Design the cover of a servo motor's terminal box, 5,000 a year. It stands on an 81 × 55 mm pad with M3 threads at ±36, ±23 mm, around an eight-sided gasket with a 70.6 × 44.6 mm opening, and may rise 39 mm. Heights are from the pad, and x runs from its middle toward the motor's rear. A power plug reaches a height of 11.5 mm, and its cores need 10 mm above it to turn. Screened cables of 12 and 8.8 mm enter from the shaft side at y = ±8.25 mm. Their rubber seal needs a 31 × 15 mm passage in a flat 53 × 24 mm face, with M3 threads at y = ±22.5 mm for its cover plate. At x = -20.5 mm a steel bar, with M3 screws 36 mm apart, presses the bared screens upward; they must be earthed there. IP65, 110 °C.

The lid is a thin shell with saddles, bosses and a side passage, which suits die casting in A380. It parts at the top of its 9 mm base, and a slide forms the passage. Only the seat and the entry face are milled, and holes drilled.

It is 27 mm high with a 2.5 mm roof. That leaves 13 mm over the plug.

The base fills the pad. The dome above it is cut back at the rear corners and waisted behind the entry face, so that all four screw heads sit on the base, outside the gasket.

A rib across the inside has a round seat for each cable, with a screw boss at either end. The seats are 12 % shallower than the cables, so the bar squeezes the jackets by that much before it meets the rib. Paint covers only the outside: bare saddles earth the screens, and the bare seat earths the lid.

CAD program (CadQuery, mm):

```python
"""Terminal lid."""

from math import atan2, copysign, cos, radians, tan
import cadquery as cq

DIE_STOCK = 0.6
DRAFT = 1.5
SHORT_DRAFT = 3
BOX_L = 81
BOX_W = 55
BOX_R = 3
BOX_SCREW_L, BOX_SCREW_W = 72, 46
LID_BASE_H, LID_H, LID_DRAFT, LID_EDGE_R = 9, 27, 5, 2.2
LID_HALF = [(-49.5, 25.5, 3.9), (-41.5, 25.5, 3.9), (-41.5, 18.6, 2.9), (-34, 18.6, 4.5), (-30, 25.5, 4), (27.4, 25.5, 7), (39.5, 13.4, 7)]
MOUTH_FACE, MOUTH_BACK, MOUTH_W, MOUTH_H, MOUTH_R = -49.5, -41.3, 53, 24, 3.5
MOUTH_MID = LID_H - MOUTH_H / 2
ENTRY_SCREWS = 45
WINDOW_SPAN = 16.5
CABLES = ((WINDOW_SPAN / 2, 12), (-WINDOW_SPAN / 2, 8.8))  # place and diameter: screened 4G1.5 with a pair, screened 10-core
PASSAGE_W, PASSAGE_H, PASSAGE_R = 31, 15, 6
LID_WALL, OPENING_L, OPENING_W, OPENING_CORNER, OPENING_R = 2.5, 70.6, 44.6, 8.6, 3
SADDLE_AT, SADDLE_FACE, SADDLE_T, SADDLE_BOSS_D, JACKET_SQUEEZE = -20.5, 10.5, 3, 6, 0.12
BAR_SCREWS = 36
BAR_THREAD_DEPTH = 7
SMALL_THREAD = 3
CLEARANCE = {3: 3.4, 5: 5.5}
PITCH = {3: 0.5, 4: 0.7, 5: 0.8, 8: 1.25}


def slope(length, angle):
    return length * tan(radians(angle))


def four(x, y):
    return [(x, y), (-x, y), (-x, -y), (x, -y)]


def mirrored(half):
    """The corners of an outline that is symmetric about x."""
    return [*half, *[(x, -y, *radius) for x, y, *radius in reversed(half) if y]]


def shape(corners, plane="XY", inset=0):
    """An outline through corners (x, y), or (x, y, radius) where they are rounded, with its sides moved in by the inset."""
    area = sum(a[0] * b[1] - b[0] * a[1] for a, b in zip(corners, [*corners[1:], corners[0]]))
    corners = corners[:: 1 if area > 0 else -1]
    points = [cq.Vector(*corner[:2]) for corner in corners]
    sides = [(b - a).normalized() for a, b in zip(points, [*points[1:], points[0]])]
    outline = cq.Workplane(plane)
    for i, point in enumerate(points):
        before, after = sides[i - 1], sides[i]
        turn = atan2(before.cross(after).z, before.dot(after))
        point = point + cq.Vector(-before.y, before.x) * inset - before * (inset * tan(turn / 2))
        radius = corners[i][2] - copysign(1, turn) * inset if len(corners[i]) == 3 else 0
        reach = radius * abs(tan(turn / 2))
        start = point - before * reach
        outline = outline.lineTo(start.x, start.y) if i else outline.moveTo(start.x, start.y)
        if radius:
            middle = point + (after - before).normalized() * (radius / cos(turn / 2) - radius)
            outline = outline.threePointArc(middle, point + after * reach)
    return outline.close()


def drafted(corners, plane, height, angle):
    """The outline extruded, with its sides leaning in by the draft angle."""
    end = cq.Plane(plane.origin + plane.zDir * height, plane.xDir, plane.zDir)
    wires = [shape(corners, plane).val(), shape(corners, end, slope(abs(height), angle)).val()]
    return cq.Workplane(obj=cq.Solid.makeLoft(wires, True))


def drill_depth(thread, depth):
    return depth + 3 * PITCH[thread]


def tap(thread, depth):
    """A blind tapped hole that goes up from z = 0."""
    core, bottom = (thread - PITCH[thread]) / 2, drill_depth(thread, depth)
    half = [(0, 0), (thread / 2, 0), (thread / 2, depth), (core, depth), (core, bottom), (0, bottom + slope(core, 20))]
    return cq.Workplane("XZ").polyline(half).close().revolve(360, (0, 0, 0), (0, 1, 0))


BOX_SCREWS = four(BOX_SCREW_L / 2, BOX_SCREW_W / 2)


def opening_corners():
    """The eight-sided opening between pad and lid."""
    x, y, corner = OPENING_L / 2, OPENING_W / 2, OPENING_CORNER
    return [(a, b, OPENING_R) for a, b in mirrored([(-x, y - corner), (corner - x, y), (x - corner, y), (x, y - corner)])]


def rounded(length, width, radius):
    return [(x, y, radius) for x, y in four(length / 2, width / 2)]


MOUTH = cq.Plane((MOUTH_FACE, 0, MOUTH_MID), (0, 1, 0), (-1, 0, 0))
ENTRY_HOLES = [(side * ENTRY_SCREWS / 2, 0) for side in (-1, 1)]
BAR_HOLES = [(SADDLE_AT, side * BAR_SCREWS / 2) for side in (-1, 1)]


def saddles():
    """A rib across the lid with a seat for each cable, and a screw boss on each wall."""
    height = LID_H - LID_WALL - SADDLE_FACE + 0.5
    grow = 2 * slope(height, SHORT_DRAFT)
    rib = drafted(four(SADDLE_T / 2, BAR_SCREWS / 2), cq.Plane.XY((SADDLE_AT, 0, SADDLE_FACE)), height, -SHORT_DRAFT)
    for side in (-1, 1):
        boss = (
            cq.Workplane("XY", origin=(SADDLE_AT, side * (BAR_SCREWS + SADDLE_BOSS_D) / 2, SADDLE_FACE))
            .slot2D(2 * SADDLE_BOSS_D, SADDLE_BOSS_D, 90)
            .workplane(offset=height)
            .slot2D(2 * SADDLE_BOSS_D + grow, SADDLE_BOSS_D + grow, 90)
            .loft(ruled=True)
        )
        rib = rib.union(boss)
    rib = rib.intersect(
        cq.Workplane("XY", origin=(SADDLE_AT, 0, 0)).box(BOX_L, OPENING_W + 1, LID_H, centered=(True, True, False))
    )
    for y, cable in CABLES:
        top, lean = SADDLE_FACE + cable * (1 - JACKET_SQUEEZE), slope(cable, SHORT_DRAFT)
        half = [(SADDLE_FACE - 1, cable / 2 + lean), (top, cable / 2, cable / 2 - 0.1)]
        seat = shape(mirrored(half), cq.Plane((SADDLE_AT, y, 0), (0, 0, 1), (1, 0, 0)))
        rib = rib.cut(seat.extrude(SADDLE_BOSS_D, both=True))
    return rib


def lid_casting():
    """Parted at the top of its base; a slide forms the cable passage."""
    parting, low = cq.Plane.XY((0, 0, LID_BASE_H)), LID_H - MOUTH_H
    face, dome_h = MOUTH_FACE - DIE_STOCK, LID_H - LID_BASE_H
    dome = drafted(mirrored(LID_HALF), parting, dome_h, LID_DRAFT).faces(">Z").edges().fillet(LID_EDGE_R)
    base = drafted(rounded(BOX_L, BOX_W, BOX_R), parting, -LID_BASE_H - DIE_STOCK, DRAFT)

    # flange of the cable mouth
    half = [(low, MOUTH_W / 2 - slope(LID_BASE_H - low, DRAFT), MOUTH_R), (LID_BASE_H, MOUTH_W / 2), (LID_H, MOUTH_W / 2 - slope(dome_h, DRAFT), MOUTH_R)]
    flange = shape(mirrored(half), cq.Plane((face, 0, 0), (0, 0, 1), (1, 0, 0))).extrude(MOUTH_BACK - face + BOX_R + 1)
    behind = (
        cq.Workplane("XZ")
        .polyline([(MOUTH_BACK, LID_BASE_H), (MOUTH_BACK - slope(dome_h + 1, LID_DRAFT), LID_H + 1), (0, LID_H + 1), (0, LID_BASE_H)])
        .close()
        .extrude(MOUTH_W, both=True)
    )
    flange = flange.cut(behind)

    opening = drafted(opening_corners(), cq.Plane.XY((0, 0, -DIE_STOCK)), LID_H - LID_WALL + DIE_STOCK, SHORT_DRAFT)
    slide = cq.Plane((face, 0, MOUTH_MID), MOUTH.xDir, MOUTH.zDir)
    passage = drafted(rounded(PASSAGE_W, PASSAGE_H, PASSAGE_R), slide, -21, 2)
    return dome.union(base).union(flange).cut(opening).cut(passage).union(saddles())


lid = (
    lid_casting()
    .cut(cq.Workplane("XY", origin=(0, 0, -2)).box(2 * BOX_L, 2 * BOX_W, 2, centered=(True, True, False)))
    .cut(cq.Workplane(MOUTH).rect(MOUTH_W + 4, MOUTH_H + 4).extrude(2))
    .cut(cq.Workplane("XY").pushPoints(BOX_SCREWS).circle(CLEARANCE[SMALL_THREAD] / 2).extrude(LID_BASE_H))
    .cut(cq.Workplane(MOUTH).pushPoints(ENTRY_HOLES).circle(SMALL_THREAD / 2).extrude(-(MOUTH_BACK - MOUTH_FACE + 0.5)))
)
for x, y in BAR_HOLES:
    lid = lid.cut(tap(SMALL_THREAD, BAR_THREAD_DEPTH).translate((x, y, SADDLE_FACE)))

result = lid
```
